When a stacker's comb overruns its closed position, its bearing block should hit a rubber buffer. Please design the buffer's holder.

It stands on a tube 50.8 wide with corner radii of 7.5. Heights are from the tube's top, sideways distances from its middle. A round guide rail of 20 mm diameter, axis at height 27, starts 15 mm in front of the holder's face. The buffer is 20 in diameter and 20 long, with an M6 stud 8 long. Its axis belongs at height 27 and 21 to the side, so that it passes the rail and meets the block. A moving channel, 72.5 wide inside, passes over the holder with its ceiling at height 50. If the drive runs on, allow 1.2 kN on the buffer. 160 a year.

An upright plate across the tube does it, laser cut from 9.53 mm S235, tapped M6 in a jig and welded down. The thickness takes the whole 8 mm stud, so the buffer needs no nut behind.

The channel sets the outline. At 62 wide the plate keeps 5 mm from either wall, and at 42 high it keeps 8 mm from the ceiling; the upper corners are rounded to 12. With the buffer 21 off the middle, 10 mm of plate is left beside its axis.

The weld's foot is the weakest place, because only 36 mm of the tube's top is flat. There 1,200 N at 27 mm gives 32 N m on 542 mm³, or 60 MPa in bending. The sideways offset adds about 28 MPa of shear. Both together stay well below yield.

The model, in OpenSCAD:

```openscad
// Shut stop.

$fn = 96;

PLATE = 9.53;
SBR20_AXIS = 27;  // supported round rail: height of its axis
COMB_STOP_W = 62;
COMB_STOP_H = 42;
COMB_BUFFER_OFF = 21;
CORNER_R = 12;
eps = 0.01;

// A plate across the tube, tapped for a buffer; the channel passes over it.
// It is drawn lying down: Y is the height over the tube's top, and the buffer sits on the face at Z = 0.
module comb_stop(below) {
    difference() {
        hull() {
            translate([-COMB_STOP_W / 2, -below])
                square([COMB_STOP_W, below + COMB_STOP_H - CORNER_R]);
            for (side = [-1, 1])
                translate([side * (COMB_STOP_W / 2 - CORNER_R), COMB_STOP_H - CORNER_R])
                    circle(r = CORNER_R);
        }
        translate([COMB_BUFFER_OFF, SBR20_AXIS])
            circle(r = 3);  // M6
    }
}

translate([0, 0, -PLATE])
    linear_extrude(height = PLATE)
        comb_stop(0);
```
